A small servomotor drives a timing belt inside a robot's forearm. It needs a mount that slides to tension the belt. One per robot, 100 a year.

Datum: motor axis, and the machined pad on the forearm's wall; x is the belt's direction. The pad stands 4 mm proud of the wall, and is 68 mm in x by 90 in y, with 16 mm corners. Motor and plate come in together through a window in the opposite wall, 110 mm in x by 94 in y. Four M5 screws come through the wall from the belt's side at x ±15, y ±38. Their slots allow 2 mm each way in x, and they reach 10 mm past the pad.

The motor has a 60 mm square flange, a 50 mm pilot and four holes for M5 on a 70 circle. Its pulley, 42 mm across, is already on the shaft when the motor goes in. The belt pulls with about 230 N. It is dry, and closed in by a cover.

The slots are already in the wall, so the plate itself needs only threads and a pilot. It is a flat piece of 6061, laser cut in outline; pilot and holes are then milled, since the motor's position sets the belt's alignment.

Size comes from the pad. The plate is 66 wide on the pad's 68, so it overhangs by only 1 mm when it slides 2. It is 90 tall like the pad, and passes the 94 mm window with 2 mm to spare on each side. Its corners have a 16.5 mm radius, close to the pad's 16.

The 50 mm pilot is bored right through, which lets the 42 mm pulley pass. All eight holes are M5, tapped through. Thickness follows from those threads: 10 mm uses the whole reach of the wall screws and gives them two diameters of engagement in aluminium. The 230 N is small beside the friction of four tightened M5, so no tensioning screw is added.

It is left bare.

The model, in FreeCAD:

```python
"""J6 motor plate."""

import math
import FreeCAD as App
import Part
from FreeCAD import Vector


def polar(r, angle, u=0, v=0):
    return u + r * math.cos(math.radians(angle)), v + r * math.sin(math.radians(angle))


def bolt_circle(d, count, start=None):
    return [polar(d / 2, (180 / count if start is None else start) + k * 360 / count) for k in range(count)]


def corners(w, h, u=0, v=0):
    return [(u + a * w / 2, v + b * h / 2) for a, b in ((1, -1), (1, 1), (-1, 1), (-1, -1))]


def oblong(w, h, r, thickness):
    """A plate on z = 0 with rounded corners."""
    plate = Part.makeBox(w, h, thickness, Vector(-w / 2, -h / 2, 0))
    upright = [e for e in plate.Edges if e.BoundBox.ZLength > thickness / 2]
    return plate.makeFillet(r, upright)


SERVO_60_PILOT, SERVO_60_CIRCLE = 50, 70  # J4, J5 and J6
J6_PLATE = 10
J6_PLATE_SCREWS = corners(30, 76)

plate = oblong(66, 90, 16.5, J6_PLATE)

# motor pilot, with a lead chamfer at the top
lead = 0.3
plate = plate.cut(Part.makeCylinder(SERVO_60_PILOT / 2, J6_PLATE + 2, Vector(0, 0, -1)))
rim = [e for e in plate.Edges
       if isinstance(e.Curve, Part.Circle)
       and abs(e.Curve.Radius - SERVO_60_PILOT / 2) < 0.01
       and abs(e.Curve.Center.z - J6_PLATE) < 0.01]
plate = plate.makeChamfer(lead, rim)

# motor and fork screws, tap through
screws = [Part.makeCylinder(5 / 2, J6_PLATE + 2, Vector(x, y, -1))
          for x, y in bolt_circle(SERVO_60_CIRCLE, 4) + J6_PLATE_SCREWS]
result = plate.cut(screws)
Part.show(result)
```
